We need a servo's output: last gear and horn shaft. Heights are from the lower bearing's underside.

- Lower bearing 9×17×4, height 0 to 4; its inner ring sits on a fixed post, so this part turns with the outer ring.
- Upper bearing 8×16×4, from 12.85, fixed outer ring. Above it a seal ring, 1 mm cord, in a 9.6 mm bore up to 18.05.
- Driving pinion: 16 teeth, module 0.6, 25°, shift +0.5, 15.8 mm centres, from 1.9 to 8.05; ratio 2.25:1.
- A wheel of 11.2 mm radius on the pinion's axis passes over, from 8.05 to 12.45.
- Sensor tongue from below: 2.08 mm thick, sprung, 3.5 mm wide, reaching 6.3.
- Horn: 8 mm, 18 teeth, M3 screw, from 20 to about 25.

It carries 16.2 N·m at stall, outdoors at the tip. 30,000 a year.

Making gear and shaft in one piece avoids a joint that would have to carry 16.2 N·m. It is turned in 16MnCr5, then slotted, splined, hobbed, case-hardened, ground at the bearing seats and blackened.

The ratio asks for 36 teeth; the face is 5.8 mm. The lower bearing sits inside the gear, in a 16.99 mm recess, so it adds little height. A relief above it leaves a shoulder that touches only the outer ring.

The passing wheel leaves the shaft a radius of 4.6 mm; the 8.8 mm collar takes 4.4 and ends 0.25 mm below the upper bearing as end float.

The journal is 7.99 mm and the spline 7.8 mm, so a thin sleeve can lead the seal ring over the grooves. At the spline's 6.8 mm root, round the M3 thread, stall twists the shaft to 16,200 / 59 = 275 MPa.

A 2 mm slot grips the sprung sensor tongue without play.

The part in FreeCAD (millimetres):

```python
"""Output gear."""

import math
import FreeCAD as App
import Part
from FreeCAD import Vector

CHAMFER = 0.3
CENTRES_4 = 15.8
PINION_THINNING = 0.01  # the wheel gives the rest of the backlash


class Gear:
    def __init__(self, module, teeth, shift, pressure, thinning):
        self.module = module
        self.teeth = teeth
        self.shift = shift
        self.pressure = pressure
        self.thinning = thinning


def involute(angle):
    return math.tan(angle) - angle


def mesh(module, teeth, centres, shift, pressure, backlash):
    """The wheel whose own shift brings it and a pinion with this profile shift to these centres."""
    angle = math.radians(pressure)
    working = math.acos(module * sum(teeth) / 2 * math.cos(angle) / centres)
    shifts = (involute(working) - involute(angle)) * sum(teeth) / 2 / math.tan(angle)
    return Gear(module, teeth[1], round(shifts - shift, 3), pressure, round(backlash - PINION_THINNING, 3))


def tip_d(gear):
    return gear.module * (gear.teeth + 2 + 2 * gear.shift)


def root_d(gear):
    return tip_d(gear) - 4.5 * gear.module


OUTPUT_WHEEL = mesh(0.6, (16, 36), CENTRES_4, shift=0.5, pressure=25, backlash=0.03)
ROOT_ROUND = 0.2  # the rounded root takes this share of the module
BUSH_SEAT_Z = 28.1
GREASE_FILM, END_FLOAT, WHEEL_GAP = 0.05, 0.25, 0.35  # under each gear, over each axis, and between wheels that pass over each other
WHEEL_1_FACE = 1.4
WHEEL_2_FACE = 1.8
OUTPUT_FACE = 5.8
DISH = 0.5
BUSH_FLANGE = 0.3
GEAR_1_Z = BUSH_SEAT_Z + BUSH_FLANGE + GREASE_FILM
WHEEL_1_Z = GEAR_1_Z - DISH
WHEEL_2_Z = WHEEL_1_Z + WHEEL_1_FACE + WHEEL_GAP
PINION_3_Z = WHEEL_2_Z + WHEEL_2_FACE + WHEEL_GAP
BEARING_FIT = 0.01
SEAT_Z = 42.8
SPLINE_D, SPLINE_TEETH, SPLINE_ANGLE, SPLINE_DEPTH = 7.8, 18, 60, 0.5  # takes the 8 mm, 18-tooth horns of this family of 1/5-scale servos; no standard publishes their flanks
SHAFT_TOP, TIP_D, TIP_HEIGHT = 55.3, 6.4, 1
SPLINE_END, SPLINE_RUNOUT_R = 49.9, 3  # the grooves run out above the seal
JOURNAL_TOP, JOURNAL_LEAD = 48.3, 0.4  # the journal is thicker than the spline, so a fitting sleeve can lead the seal over the teeth
HORN_THREAD, HORN_TAP_DRILL, HORN_THREAD_DEPTH, HORN_HOLE_DEPTH = 3, 2.5, 7, 9
UPPER_BORE = 8
LOWER_D = 17
LOWER_WIDTH = 4
HUB_D, HUB = 19.4, 1.9  # under the teeth, so that the two bearings stand far apart
OUTPUT_Z = PINION_3_Z - HUB
SHAFT_D, COLLAR_D, COLLAR_TOP, COLLAR_BLEND = UPPER_BORE - BEARING_FIT, 8.8, SEAT_Z - END_FLOAT, 0.4
RECESS_D = 15.4
RECESS_DEPTH = LOWER_WIDTH + 0.4
SLOT_WIDTH = 2
SLOT_LENGTH = 5.6
SLOT_DEPTH = 2.2


def polar(radius, angle):
    return Vector(radius * math.cos(angle), radius * math.sin(angle), 0)


def half_tooth(gear, radius):
    """Half the angle that an involute tooth takes at this radius."""
    pressure, pitch_d = math.radians(gear.pressure), gear.module * gear.teeth
    roll = math.acos(min(pitch_d / 2 * math.cos(pressure) / radius, 1))
    thickness = gear.module * (math.pi / 2 + 2 * gear.shift * math.tan(pressure)) - gear.thinning
    return thickness / pitch_d + involute(pressure) - involute(roll)


def spline(points):
    curve = Part.BSplineCurve()
    curve.interpolate(points)
    return curve.toShape()


def teeth_outline(gear):
    """A spur gear with a tooth on +x."""
    root, tip = root_d(gear) / 2, tip_d(gear) / 2
    start = root + ROOT_ROUND * gear.module
    radii = [start + (tip - start) * k / 4 for k in range(5)]
    flank = [(r, half_tooth(gear, r)) for r in radii]
    (foot_r, foot), (tip_r, land) = flank[0], flank[-1]
    pitch = 2 * math.pi / gear.teeth
    edges = []
    for at in (k * pitch for k in range(gear.teeth)):
        edges += [
            spline([polar(r, at - a) for r, a in flank]),
            Part.Arc(polar(tip_r, at - land), polar(tip_r, at), polar(tip_r, at + land)).toShape(),
            spline([polar(r, at + a) for r, a in reversed(flank)]),
            Part.Arc(polar(foot_r, at + foot), polar(root, at + pitch / 2), polar(foot_r, at + pitch - foot)).toShape(),
        ]
    return Part.Face(Part.Wire(edges))


def spline_groove():
    """One V groove of the spline, with its run-out."""
    root, end = SPLINE_D / 2 - SPLINE_DEPTH, SPLINE_END - OUTPUT_Z
    half = math.tan(math.radians(SPLINE_ANGLE / 2))
    corners = [Vector(root, 0, end), Vector(root + 1, -half, end), Vector(root + 1, half, end)]
    section = Part.Face(Part.makePolygon(corners + corners[:1]))
    groove = section.extrude(Vector(0, 0, SHAFT_TOP - SPLINE_END))
    runout = section.revolve(Vector(root + SPLINE_RUNOUT_R, 0, end), Vector(0, -1, 0), 45)
    return groove.fuse(runout)


def slot(length, width, depth):
    """A slot along x with round ends."""
    x, r = (length - width) / 2, width / 2
    outline = Part.Wire([
        Part.LineSegment(Vector(-x, -r, 0), Vector(x, -r, 0)).toShape(),
        Part.Arc(Vector(x, -r, 0), Vector(x + r, 0, 0), Vector(x, r, 0)).toShape(),
        Part.LineSegment(Vector(x, r, 0), Vector(-x, r, 0)).toShape(),
        Part.Arc(Vector(-x, r, 0), Vector(-x - r, 0, 0), Vector(-x, -r, 0)).toShape(),
    ])
    return Part.Face(outline).extrude(Vector(0, 0, depth))


top, journal, groove = SHAFT_TOP - OUTPUT_Z, JOURNAL_TOP - OUTPUT_Z, spline_groove()

# Hub, teeth and collar
collar_z = HUB + OUTPUT_FACE
gear = Part.makeCylinder(HUB_D / 2, HUB)
teeth = teeth_outline(OUTPUT_WHEEL).extrude(Vector(0, 0, OUTPUT_FACE)).translated(Vector(0, 0, HUB))
collar = Part.makeCylinder(COLLAR_D / 2, COLLAR_TOP - PINION_3_Z - OUTPUT_FACE, Vector(0, 0, collar_z))
gear = gear.multiFuse([teeth, collar]).removeSplitter()
collar_foot = [
    e for e in gear.Edges
    if isinstance(e.Curve, Part.Circle)
    and abs(e.Curve.Radius - COLLAR_D / 2) < 1e-4
    and abs(e.Curve.Center.z - collar_z) < 1e-4
]
gear = gear.makeFillet(COLLAR_BLEND, collar_foot)

# Journal with its lead-in, and the spline's blank
spline_z = journal + JOURNAL_LEAD
seam_angle = 0.5
shaft = [
    Part.makeCylinder(SHAFT_D / 2, journal),
    Part.makeCone(SHAFT_D / 2, SPLINE_D / 2, JOURNAL_LEAD, Vector(0, 0, journal)),
    Part.makeCylinder(SPLINE_D / 2, top - TIP_HEIGHT - spline_z, Vector(0, 0, spline_z)),
    Part.makeCone(SPLINE_D / 2, TIP_D / 2, TIP_HEIGHT, Vector(0, 0, top - TIP_HEIGHT)),
]
gear = gear.multiFuse([s.rotated(Vector(0, 0, 0), Vector(0, 0, 1), seam_angle) for s in shaft]).removeSplitter()

# Spline grooves
gear = gear.cut([groove.rotated(Vector(0, 0, 0), Vector(0, 0, 1), k * 360 / SPLINE_TEETH) for k in range(SPLINE_TEETH)])

# Horn screw's thread
gear = gear.cut(Part.makeCylinder(HORN_TAP_DRILL / 2, HORN_HOLE_DEPTH, Vector(0, 0, top - HORN_HOLE_DEPTH)))
gear = gear.cut(Part.makeCylinder(HORN_THREAD / 2, HORN_THREAD_DEPTH, Vector(0, 0, top - HORN_THREAD_DEPTH)))

# Underneath: bearing seat, relief for the inner ring, and the potentiometer's slot with its lead-in
seat_r = (LOWER_D - BEARING_FIT) / 2
gear = gear.cut(Part.makeCylinder(seat_r, LOWER_WIDTH))
gear = gear.cut(Part.makeCone(seat_r + CHAMFER, seat_r, CHAMFER))
gear = gear.cut(Part.makeCylinder(RECESS_D / 2, RECESS_DEPTH))
gear = gear.cut(slot(SLOT_LENGTH, SLOT_WIDTH, SLOT_DEPTH).translated(Vector(0, 0, RECESS_DEPTH))).removeSplitter()
slot_mouth = [
    e for e in gear.Edges
    if e.Length < SLOT_LENGTH and all(abs(v.Z - RECESS_DEPTH) < 1e-4 for v in e.Vertexes)
]
gear = gear.makeChamfer(CHAMFER, slot_mouth)

result = gear
Part.show(result)
```
